Between a servo lever and a fixed anchor, this rod rolls the arch of a camera gimbal, with a ball link at each end and the ball centres 63.2 mm apart. Each link is a nylon socket whose shank ends 16 mm from its ball centre and has a 9 mm deep bore in which an M3 thread cuts its own way. The rod is pushed and pulled with up to 62 N when the servo stalls, its length must be adjustable by a millimetre or so to level the camera, and 200 a year are needed for use in dry air.

With 7 mm of thread in each socket, the rod has to be 63.2 - 2 × (16 - 7) = 45 mm long. The thread runs 9 mm from each end, so 2 mm stays in hand at each socket for setting the length.

Buckling is the only load case that could matter. Taken over the full 63.2 mm, and on the thread's 2.39 mm core, π² × 193,000 × 1.59 / 63.2² comes to about 760 N, twelve times the stall force. So the thread size sets the thickness, not the load.

Wire of 2.7 mm is the right blank for rolling M3: the crests rise to 3 mm and no metal is cut away. The rod is cut straight from 304 stainless wire, threaded and blackened.

CAD program (FreeCAD, mm):

```python
"""Pushrod."""

from math import cos, hypot, radians, sin

import FreeCAD as App
import Part
from FreeCAD import Vector

AXIS_Z = 86  # the roll and tilt axes cross here
M3 = 3
ARCH_OUT, ARCH_IN = 122, 101
LEG_SEAT = 105
BEARING_D = 9
UPPER_ANGLE, LOWER_ANGLE = 35, 25
SERVO_L = 40.4
SERVO_W = 20
SERVO_END = 10.1
LEVER_R = 44
LEVER_LEAN = 28
LINK_L = 16
ROD_WIRE, ROD_THREAD_L, ROD_ENGAGED = 2.7, 9, 7


def polar(radius, angle):
    """(y, height above the roll axis) at an angle from the top."""
    return radius * sin(radians(angle)), radius * cos(radians(angle))


def lifted(point):
    return point[0], point[1] + AXIS_Z


UPPER_ROLLER = lifted(polar(ARCH_OUT + BEARING_D / 2, UPPER_ANGLE))
LOWER_ROLLER = lifted(polar(ARCH_IN - BEARING_D / 2, LOWER_ANGLE))
ROLLERS = [(side * y, z) for y, z in (UPPER_ROLLER, LOWER_ROLLER) for side in (-1, 1)]
ROLL_SERVO_BOTTOM = AXIS_Z + SERVO_L - SERVO_END
SHAFT = (-LEG_SEAT - SERVO_W / 2, ROLL_SERVO_BOTTOM + SERVO_L - SERVO_END)
LEVER_BALL = (SHAFT[0] - polar(LEVER_R, LEVER_LEAN)[0], SHAFT[1] + polar(LEVER_R, LEVER_LEAN)[1])
ANCHOR = ROLLERS[0]
ROD_L = round(hypot(ANCHOR[0] - LEVER_BALL[0], ANCHOR[1] - LEVER_BALL[1]) - 2 * (LINK_L - ROD_ENGAGED))

rod = Part.makeCylinder(ROD_WIRE / 2, ROD_L - 2 * ROD_THREAD_L, Vector(0, 0, ROD_THREAD_L - ROD_L / 2))
threads = [
    Part.makeCylinder(M3 / 2, ROD_THREAD_L, Vector(0, 0, z))
    for z in (-ROD_L / 2, ROD_L / 2 - ROD_THREAD_L)
]

result = rod.multiFuse(threads).removeSplitter()
Part.show(result)
```
